Close the open end of a small motor's capsule against pool water, for good. There are two motors in each toy, so 400,000 a year.

Measure from the capsule's mouth, inward. The capsule is ABS, 10.8 mm outside. Its bore has a lead-in at the mouth, is 8.9 mm at a depth of 0.3 mm and tapers slightly beyond. The motor, 8.5 mm across, has its flat back at a depth of 3 mm. Two solder tags stand 1.3 mm off that back, each 0.8 mm wide, 1 mm either side of the centre plane and about 2 mm above the axis. Their wires leave upwards at a depth of 2.2 mm.

The motor must not creep back towards the mouth. Propeller thrust pushes it that way with about 0.2 N, and fitting the propeller pushes harder for a moment. Outside the mouth there is 1.5 mm of room.

The joint is never opened, so cement can be both seal and fastening. That settles the material: ABS, like the capsule, so that one solvent cement welds both. It is injection moulded and parted at its rim.

A plug 8.8 mm across and 1 mm long enters the bore with about 0.05 mm a side, a thin film for the cement. The flange matches the capsule's 10.8 mm and covers its end face. It stands 1.1 mm outside the mouth, within the 1.5 mm allowed, with its outer edge bevelled.

Two round prongs, 1.6 mm across at the root, run 2 mm on from the plug and end on the motor's back at a depth of 3 mm. They take the thrust and the push when the propeller goes on. They stand 3 mm either side of the axis, which leaves 0.8 mm sideways to the tags and keeps the wires' way up free.

CAD program (build123d, mm):

```python
"""Motor cap. Cemented into the capsule's mouth; two prongs hold the motor home"""

from build123d import *

SIDES = (1, -1)  # right, left
MOTOR_D = 8.5
MOTOR_L = 16
CAPSULE_D = 10.8
LEAD_ROOM = 3
CAP_T, CAP_PLUG = 1.1, 1
CAPSULE_MOUTH = -MOTOR_L - LEAD_ROOM  # the drive's pieces have their origin on the motor's front face, X aft


def turned(*profile):
    """A body of revolution about X from points (x, radius)."""
    with BuildPart() as solid:
        with BuildSketch():
            Polygon(*profile, align=None)
        revolve(axis=Axis.X)
    return solid.part


r = MOTOR_D / 2 + 0.15
with BuildPart() as cap:
    add(turned((CAPSULE_MOUTH - CAP_T, 0), (CAPSULE_MOUTH - CAP_T, CAPSULE_D / 2 - 0.6), (CAPSULE_MOUTH - 0.5, CAPSULE_D / 2),
               (CAPSULE_MOUTH, CAPSULE_D / 2), (CAPSULE_MOUTH, r),
               (CAPSULE_MOUTH + CAP_PLUG - 0.3, r), (CAPSULE_MOUTH + CAP_PLUG, r - 0.3), (CAPSULE_MOUTH + CAP_PLUG, 0)))
    with BuildSketch(Plane.YZ.offset(CAPSULE_MOUTH + CAP_PLUG)):
        with Locations(*[(s * 3, 0) for s in SIDES]):
            Circle(0.8)
    extrude(amount=LEAD_ROOM - CAP_PLUG, taper=2)

result = cap.part
```
